Design the chassis of a small line-racing robot; everything mounts on it. Millimetres from the centre line (x) and axle (y, nose positive).

On top:
- two motor holders, M3 at x ±16.25 and ±39.75, y ±14.25
- circuit board posts, M3 at x ±25.25, y −25.1 and 19.9
- sensor bracket, M3 at x −27.25 and −12.75, y 154.6
- battery pad 14 × 40 at y 55, cable clip 22 × 8 at y 97

Below:
- two casters, 13 across, M3 studs at x ±46.7, y 168.4
- line sensor board 75 × 12.7 at y 170, M2 at x ±35, y 166.3; its plug (x −10.5 to 17.5, y 167.5) passes through

Wheels 32 across run outboard of x ±45.5. The 16 mm motors lie on it, so thickness costs ground clearance. A hand presses 50 N midway between axle and casters, repeatedly. Length limit 250; 500 a year.

All the neighbours sit on two parallel faces, so a flat plate does the job: 6061-T6 sheet, laser-cut, brushed and painted. Laser cutting needs no tool for this outline; holes are 3.4 mm for M3 and 2.4 mm for M2.

The hand decides the thickness. The moment is 50 × 168.4 / 4 = 2,105 N·mm. The spine is 41.2 mm wide, less two 2.8 mm slots, so 2 mm sheet sees 2,105 / (35.6 × 4 / 6) = 89 MPa. The alloy bears just under 100 MPa for very many loads. At 1.5 mm it would be 158 MPa, so I give up the half millimetre of ground clearance.

The deck stops at x = 44.5, 1 mm short of the wheels. Diagonal struts join the spine to the deck and the casters' wing. A slot 41 mm wide in the nose passes the plug. The ears behind the wheels carry no load; their thinnest web is 0.9 mm.

The model, in FreeCAD:

```python
"""Chassis."""

import FreeCAD as App
import Part
from FreeCAD import Vector

SHEET = 2  # the chassis' thickness, which bears a hand on the spine again and again
M3_CLEAR, M2_CLEAR = 3.4, 2.4
DECK_X, SPINE_X, EAR_X, WING_X = 44.5, 20.6, 58, 59.2
DECK_REAR, DECK_FRONT, WING_REAR, WING_FRONT = -34.2, 27.8, 147, 177.8
TAIL = [(0, -40.4), (2.2, -38), (1.4, -37), (4.2, DECK_REAR), (17, DECK_REAR)]
EAR = [(37.5, -38.5), (38.5, -39.2), (53, -39.2), (EAR_X, -34.3), (EAR_X, -31.4), (53, -26.4), (52.3, -27.1),
       (51.9, -26.1), (50.8, -25.1), (51.2, -24.6), (48.2, -21.5), (46.5, -21.5)]
DECK = [(DECK_X, -19.5), (DECK_X, 16.3), (43.2, 16.3), (DECK_X, 19.4), (DECK_X, 22.8), (39.6, DECK_FRONT), (39, DECK_FRONT)]
SPINE = [(SPINE_X, 73), (SPINE_X, 122), (28, WING_REAR)]
WING = [(30.5, WING_REAR), (37.4, 150), (39, 153.2), (51.1, 158.4), (54.1, 157.2), (56, 158.1), (57.1, 160.5),
        (WING_X, 162.1), (WING_X, 170.3), (56.7, 172.4), (55, 175.2), (42, WING_FRONT), (36, WING_FRONT)]
NOSE = [(33, 176.5), (25.5, 176.5), (13.6, 179.2), (2, 179.2), (0, 181.3)]
STRUT_WINDOWS = [[(SPINE_X, DECK_FRONT), (36.4, DECK_FRONT), (28.4, 47)], [(SPINE_X, 34.5), (27.2, 50), (SPINE_X, 66.2)],
                 [(SPINE_X, 128.4), (26, WING_REAR), (SPINE_X, WING_REAR)]]
EAR_WINDOWS = [[(37.8, -37.6), (31.5, -34.3), (29, -35.7)],
               [(27.6, -35.4), (30.1, -34.1), (17, -32.6), (17, -33.2)]]  # 0.9 of web between the two
EAR_STAR = [(54.6, -32.7), (50.2, -30.1), (51.3, -28.4), (50.2, -28.5), (49.1, -27.8), (47.9, -29), (43.5, -26.6),
            (43.5, -29.2), (45.8, -30.6), (45.8, -38), (48.1, -36.4), (48.1, -31.9), (50.2, -32.9)]
CROSS_Y, CROSS_ARM = -5.9, [(4, 4.1), (7.9, 4.1), (14.9, 16.1), (13.3, 19.5)]
SLOT_W, SLOT_LAND, SLOT_SLANT = 2.8, 0.9, 2
SPINE_SLOTS = [(8.7, 35.8, 46.8, 1), (11.2, 56.3, 70.4, 1), (13.9, 79.3, 115.7, 1), (11.2, 126.6, 140.5, -1)]  # x, from y, to y, lean
NOSE_SLOT = [(15.2, 162.1), (20.5, 166), (20.5, 171)]
SPARE_HOLES = [(16.2, -29.4), (22.5, -21.1), (16.2, -0.5), (22.5, 23.9)]
TIP_R = 0.8  # blunts the points at nose and tail
HOLDER_X, HOLDER_PITCH = 28, (23.5, 28.5)
CASTER_X = 46.7
CASTER_Y = 168.4
ARRAY_Y = 170
ARRAY_HOLES = [(-35, 3.7), (35, 3.7)]
CARRIER_Y, CARRIER_PITCH = -2.6, (50.5, 45)
BRACKET_X, BRACKET_Y, BRACKET_PITCH = 20, 154.6, 14.5
SIDES = (-1, 1)


def both_sides(points):
    return [(side * x, y) for side in SIDES for x, y in points]


def corners(pitch, x=0, y=0):
    return [(x + i * pitch[0] / 2, y + j * pitch[1] / 2) for i in SIDES for j in SIDES]


HOLDER_SCREWS = both_sides(corners(HOLDER_PITCH, x=HOLDER_X))
STANDOFFS = corners(CARRIER_PITCH, y=CARRIER_Y)
BRACKET_SCREWS = [(-BRACKET_X + side * BRACKET_PITCH / 2, BRACKET_Y) for side in SIDES]
CASTERS = both_sides([(CASTER_X, CASTER_Y)])
ARRAY_SCREWS = [(x, ARRAY_Y - y) for x, y in ARRAY_HOLES]


def spine_slot(x, start, end, lean):
    inner, outer = x - lean * SLOT_W / 2, x + lean * SLOT_W / 2
    return [(outer, start), (outer, end - SLOT_SLANT), (inner + lean * SLOT_LAND, end),
            (inner, end), (inner, start + SLOT_SLANT), (outer - lean * SLOT_LAND, start)]


def plate(points):
    outline = Part.makePolygon([Vector(x, y, 0) for x, y in [*points, points[0]]])
    return Part.Face(outline).extrude(Vector(0, 0, SHEET))


def holes(points, diameter):
    return [Part.makeCylinder(diameter / 2, SHEET, Vector(x, y, 0)) for x, y in points]


cross = [[(x, CROSS_Y + way * y) for x, y in CROSS_ARM] for way in SIDES]
nose_slot = [(0, NOSE_SLOT[0][1]), *NOSE_SLOT, (0, NOSE_SLOT[-1][1])]

windows = [plate(window) for window in
           [*STRUT_WINDOWS, *EAR_WINDOWS, EAR_STAR, *cross, nose_slot, *(spine_slot(*slot) for slot in SPINE_SLOTS)]]

half = plate([*TAIL, *EAR, *DECK, *SPINE, *WING, *NOSE]).cut(windows)
chassis = half.fuse(half.mirror(Vector(0, 0, 0), Vector(1, 0, 0))).removeSplitter()
tips = [edge for edge in chassis.Edges if all(abs(vertex.X) < 1e-6 for vertex in edge.Vertexes)]
chassis = chassis.makeFillet(TIP_R, tips)

chassis = chassis.cut([
    *holes([*HOLDER_SCREWS, *STANDOFFS, *CASTERS, *both_sides(BRACKET_SCREWS + SPARE_HOLES)], M3_CLEAR),
    *holes(ARRAY_SCREWS, M2_CLEAR),
])

result = chassis
Part.show(result)
```
